- Datum for this rear top cover of a bench instrument: the door's hinge axis and the middle; sizes in mm.
- It stands on a steel roof 77 below the axis. Screws of 4.2 come up through the 2 mm sheet, 200 either side, 63 and 203 behind.
- The door meets it at a seam that leans back 9 degrees and passes 1.4 behind the axis. The door's outer face is level with the axis there; the two should look like one skin, 1 apart.
- Hinge parts lie within 10 of the axis where they pass the skin, from 256 to 283 either side. Below the skin the levers run forward into the door, and the fixed lugs, 261 to 266 from the middle, run down to the roof, where they reach 60 behind the axis.
- Rear panel: top edge 74 below the axis, 249 to 251 behind.
- Side covers lie against it, their inner faces 313 from the middle and their outer edges 324. Their top edges fall from 35 below the axis, 23 behind, to 63 below at the rear.
- Wiped daily with 70% ethanol; no screws may show.
- 300 a year, and hardened tools can't be paid for.

This is a wide shell with bevelled sides, in a quantity too small for a hardened mould. I cast it in polyurethane with a 6 mm wall and paint it.

The top continues the door's face and falls towards the rear, where it turns down and ends 1 mm above the rear panel. At each side a 5 mm wall, its outer face 313 mm from the middle, gives the side cover a face to lie against.

Four 12 mm bosses stand on the roof. The top slopes, so the front pair is about 61 mm long and the rear pair about 36 mm. Their 3.4 mm holes take thread-forming screws from under the roof, 14 mm deep, so nothing shows on top.

The seam passes close to the hinge axis, where the door's edge hardly moves as it turns. A 1 mm gap is therefore enough. Only the hinges need more: a notch at each, from 254 to 285 mm from the middle, reaches 11.5 mm behind the axis and clears the turning parts by 1.5 mm.

The part in build123d (millimetres):

```python
"""Top cover. x = 0 is the middle, y runs to the rear and z up from the bench; the door's hinge axis is at y = 17, z = 685."""

from functools import cache
from math import radians, sin, tan
from build123d import *

HALF, FLAT_HALF, REAR, WALL, SEAM, GAP = 324, 304, 270, 6, 285, 1
FRONT_Y, FRONT_LEAN, SIDE_Y, SIDE_LEAN = -236, 11.5, -178, 9.5
CROWN = [(699, 32), (40, 683, 1500), (REAR, 641, 28)]
SHOULDER = [(659, 22), (40, 650, 1500), (REAR, 622, 28)]
BEVEL = [(0, FLAT_HALF, 128, 48), (0.45, 316, 82, 52), (1, HALF, 63, 54)]  # share of the way from the top's outline to the side covers' edge, half width; the last two numbers aren't used here
PANEL_IN = 313
PANEL_FOOT = 64
DOOR_ZONE = [(-320, SEAM), (-45, SEAM, 22), (24, 720), (-320, 720)]
T = 2
INNER = 298
ROOF_Z = 606
HINGE = (17, 685)
LEVER_X = 270
LUG_X = 261
Z = Vector(0, 0, 1)
CUT = Mode.SUBTRACT
SIDES = (-1, 1)


def grid(dx, dy, about=(0, 0)):
    return sorted({(about[0] + i * dx, about[1] + j * dy) for i in SIDES for j in SIDES})


TOP_HOLES = grid(200, 70, (0, 150))


def path(points, radii, close=False):
    """Straight runs with a bend of the given radius at each corner."""
    edges, ends = [], []
    for k, (p, r) in enumerate(zip(points, radii)):
        a, b = (points[k - 1] - p).normalized(), (points[(k + 1) % len(points)] - p).normalized()
        if r <= 0 or not close and k in (0, len(points) - 1):
            ends.append((p, p))
            continue
        half = radians(a.get_angle(b)) / 2
        ends.append((p + a * (r / tan(half)), p + b * (r / tan(half))))
        edges.append(Edge.make_three_point_arc(ends[-1][0], p + (a + b).normalized() * (r / sin(half) - r), ends[-1][1]))
    runs = zip(ends, ends[1:] + ends[:1] * close)
    return Wire(edges + [Edge.make_line(a[1], b[0]) for a, b in runs if (a[1] - b[0]).length > 1e-6])


def outline(corners, inset=0):
    """A face from corners (u, v) or (u, v, radius), drawn in by inset."""
    if sum(a[0] * b[1] - a[1] * b[0] for a, b in zip(corners, corners[1:] + corners[:1])) < 0:
        corners = corners[::-1]
    given, points, radii = [Vector(c[0], c[1]) for c in corners], [], []
    for k, (p, c) in enumerate(zip(given, corners)):
        a, b = (p - given[k - 1]).normalized(), (given[(k + 1) % len(given)] - p).normalized()
        points.append(p + Z.cross(a + b) * (inset / (1 + a.dot(b))))
        radii.append(c[2] - inset * (1 if a.cross(b).Z > 0 else -1) if c[2:] else 0)
    return Face(path(points, radii, close=True))


def span(u0, u1, v0, v1, r=0):
    return [(u, v, r) if r else (u, v) for u, v in ((u0, v0), (u1, v0), (u1, v1), (u0, v1))]


def rect(w, h, r=0, about=(0, 0)):
    return span(about[0] - w / 2, about[0] + w / 2, about[1] - h / 2, about[1] + h / 2, r)


def prism(corners, start, end, plane=Plane.XY, mode=Mode.ADD, inset=0, taper=0):
    face = plane.offset(start).location * outline(corners, inset)
    extrude(face, abs(end - start), plane.z_dir * (1 if end > start else -1), taper=taper, mode=mode)


def rods(places, d, start, end, plane=Plane.XY, mode=Mode.ADD):
    add([Solid.make_cylinder(d / 2, abs(end - start), Plane(plane.from_local_coords((u, v, min(start, end))), z_dir=plane.z_dir)) for u, v in places], mode=mode)


def holes(places, d, start, end, plane=Plane.XY):
    rods(places, d, start, end, plane, CUT)


def front_y(z, share=0):
    """The front (share 0), the edge of the side covers (1), or between them."""
    return (1 - share) * (FRONT_Y + (z - SEAM) * tan(radians(FRONT_LEAN))) + share * (SIDE_Y + (z - SEAM) * tan(radians(SIDE_LEAN)))


def flank(share, foot=PANEL_FOOT):
    top = [tuple(a + share * (b - a) for a, b in zip(c, s)) for c, s in zip(CROWN, SHOULDER)]
    return [(front_y(foot, share), foot), (front_y(top[0][0], share), *top[0]), *top[1:], (REAR, foot, 36)]


@cache
def upper_shell():
    """The skin of door and top cover in one, stepped in at each side for the side covers."""
    with BuildPart() as p:
        prism(flank(0), 0, FLAT_HALF, Plane.YZ)
        loft([Plane.YZ.offset(half).location * outline(flank(share)) for share, half, *_ in BEVEL])
        prism(flank(1, 0)[:-2] + [(REAR + 20, SHOULDER[2][1] - 2), (REAR + 20, 0)], PANEL_IN, HALF + 1, Plane.YZ, CUT, inset=-0.4)
        prism(flank(0), 0, INNER + 3, Plane.YZ, CUT, inset=WALL)
        loft([Plane.YZ.offset(x).location * outline(flank(share), WALL) for x, share in ((INNER + 3, 0), (PANEL_IN - 5, 0.25))], mode=CUT)
        mirror(about=Plane.YZ)
    return p.part


def hinge_notches():
    for s in SIDES:
        prism(rect(23, 40, 0, HINGE), s * (LUG_X - 7), s * (LEVER_X + 15), Plane.YZ, CUT)


with BuildPart() as bosses:
    rods(TOP_HOLES, 12, ROOF_Z + T, HINGE[1])
    prism(flank(0), -HALF, HALF, Plane.YZ, Mode.INTERSECT, inset=2)
with BuildPart() as p:
    add(upper_shell())
    split(bisect_by=Plane.XY.offset(ROOF_Z + 6))
    prism(DOOR_ZONE, -HALF - 1, HALF + 1, Plane.YZ, CUT, inset=-GAP / 2)
    add(bosses.part)
    holes(TOP_HOLES, 3.4, ROOF_Z, ROOF_Z + 16)
    hinge_notches()

result = p.part
```
